This bearing block carries the left end of a hand-tilted bridge's 12 mm shaft, 30 mm above a 30 mm rail that runs square to the shaft; the rail has M6 nuts in its 8 mm slot, 24 mm before and behind the shaft, and a cross seat 18 x 5 x 2.5 mm under it. A 12 x 24 x 6 bearing lies 6.5 to 12.5 mm inboard of the rail's centreline, and outboard of it a lever on the shaft swings within 18.5 mm behind the axis, pushed up by a 6.5 mm spring that stands over the rail's centreline, 13 mm behind the axis, with its foot 22 mm below the axis. The bearing sees up to 35 N from a knock and the spring pushes with up to 48 N; ten a year, for dry indoor benches, with the lever kept covered.

Bearing, lever and spring must keep their places relative to one another, so I put all three in one block, milled from 6061 and anodised. It is 25 x 62 x 47 mm, and 49 mm high with the tenon under it.

The bearing's seat is bored 23.98 mm from the inboard face, for a press fit, up to a 1.5 mm shoulder. A pocket 17.5 mm deep from the other face gives the lever room. Its 5.5 mm corner radius keeps it off the rear screw's counterbore, though by only 0.3 mm.

From below, a 6.8 mm hole guides the spring, and an M8 thread under it takes a plug that carries the spring's foot. The plug must go in before the block is bolted down.

A tenon 4.95 mm wide fixes the block along the rail. It is 17 mm long in the 18 mm seat, so the block can shift a little along the shaft until the bearing meets its circlip. Two M3 holes take the cover.

The part in build123d (millimetres):

```python
"""Left support."""

import math
from build123d import *

UP = (0, 0, 1)
DOWN = (0, 0, -1)
LEFT = (-1, 0, 0)
RIGHT = (1, 0, 0)
SIDES = (-1, 1)  # left, right
PITCH = {2.5: 0.45, 3: 0.5, 4: 0.7, 5: 0.8, 6: 1, 8: 1.25}
TAP_DRILL = {2.5: 2.05, 3: 2.5, 4: 3.3, 5: 4.2, 6: 5, 8: 6.8}
CLEAR = {2.5: 2.9, 3: 3.4, 4: 4.5, 5: 5.5, 6: 6.6, 8: 9}
COUNTERBORE = {4: 8, 5: 10, 6: 11}
LEAD = 0.5  # chamfer on bores and shaft ends
SEAT = 0.02  # comes off the seat of a bearing that is pressed in: N7
PILOT = 0.05  # comes off a milled tenon or pilot
SHAFT_UP = 30
SUPPORT_T, SUPPORT_D, SUPPORT_TOP, SUPPORT_SCREW = 25, 62, 17, 24
SUPPORT_COUNTERBORE = 8.5
TENON_L, TENON_W, TENON_H = 17, 5, 2  # under each bearing block, across its rail's slot
SHAFT_BEARING = (12, 24, 6, 15.8)  # 6901: bore, outside, width, inner ring
SHAFT_SEAT, SHAFT_SHOULDER_D, POCKET_DEPTH = SHAFT_BEARING[1] - SEAT, 20.5, 17.5
ARM_POCKET, ARM_POCKET_R = (-13, 19, -13, 11), 5.5  # from y to y, from z to z
ARM_R = 13
SUPPORT_COVER_SCREWS = [(3, 14), (3, -16)]


def at(point, way=UP, across=None):
    """A place whose z axis points along way."""
    return Plane(point, x_dir=across, z_dir=way).location


def mouths(way, *points):
    """Places on a face that looks along way."""
    return Locations(*[at(point, way) for point in points])


class Turned(BasePartObject):
    """A body of revolution about z, from its outline of (diameter, z)."""

    def __init__(self, *outline, mode=Mode.ADD):
        section = Face(Wire.make_polygon([(d / 2, 0, z) for d, z in outline]))
        super().__init__(Solid.revolve(section, 360, Axis.Z), mode=mode)


class Bore(Turned):
    """A hole down from its mouth, in steps of (diameter, depth), with a lead-in and a drill's point if wanted."""

    def __init__(self, *steps, lead=0, point=False):
        outline, top = [(0, 0)] + [(steps[0][0] + 2 * lead, 0)] * bool(lead), lead
        for d, depth in steps:
            outline += [(d, -top), (d, -depth)]
            top = depth
        tip = steps[-1][0] / 2 / math.tan(math.radians(59)) * point
        super().__init__(*outline, (0, -top - tip), mode=Mode.SUBTRACT)


def tapped(d, depth):
    """A blind thread, drilled two pitches deeper."""
    Bore((d, depth), (TAP_DRILL[d], depth + 2 * PITCH[d]), point=True)


def counterbored(d, sunk, depth):
    Bore((COUNTERBORE[d], sunk), (CLEAR[d], depth))


def block(xs, ys, zs, mode=Mode.ADD):
    """A box between these faces."""
    with Locations(tuple(sum(pair) / 2 for pair in (xs, ys, zs))):
        Box(*(abs(b - a) for a, b in (xs, ys, zs)), mode=mode)


def both(size):
    return -size / 2, size / 2


def tenon():
    with BuildSketch(Plane.XY.offset(-SHAFT_UP), mode=Mode.PRIVATE) as outline:
        SlotOverall(TENON_L, TENON_W - PILOT)
    extrude(outline.sketch, amount=-TENON_H)


outer, inner = both(SUPPORT_T)
y0, y1, z0, z1 = ARM_POCKET
with BuildPart() as support:
    block((outer, inner), both(SUPPORT_D), (-SHAFT_UP, SUPPORT_TOP))
    tenon()
    with mouths(RIGHT, (inner, 0, 0)):
        Bore((SHAFT_SEAT, SHAFT_BEARING[2]), (SHAFT_SHOULDER_D, SUPPORT_T - POCKET_DEPTH), lead=LEAD)  # seat for a 6901
    with BuildSketch(Plane.YZ.offset(outer)):
        with Locations(((y0 + y1) / 2, (z0 + z1) / 2)):
            RectangleRounded(y1 - y0, z1 - z0, ARM_POCKET_R)
    extrude(amount=POCKET_DEPTH, mode=Mode.SUBTRACT)
    with mouths(UP, *[(0, s * SUPPORT_SCREW, SUPPORT_TOP) for s in SIDES]):
        counterbored(6, SUPPORT_COUNTERBORE, SUPPORT_TOP + SHAFT_UP)
    with mouths(DOWN, (0, ARM_R, -SHAFT_UP)):
        Bore((8, 11), (TAP_DRILL[8], SHAFT_UP + z0 + ARM_POCKET_R))  # guides the spring above its M8 plug
    with mouths(LEFT, *[(outer, y, z) for y, z in SUPPORT_COVER_SCREWS]):
        tapped(3, 6)

result = support.part
```
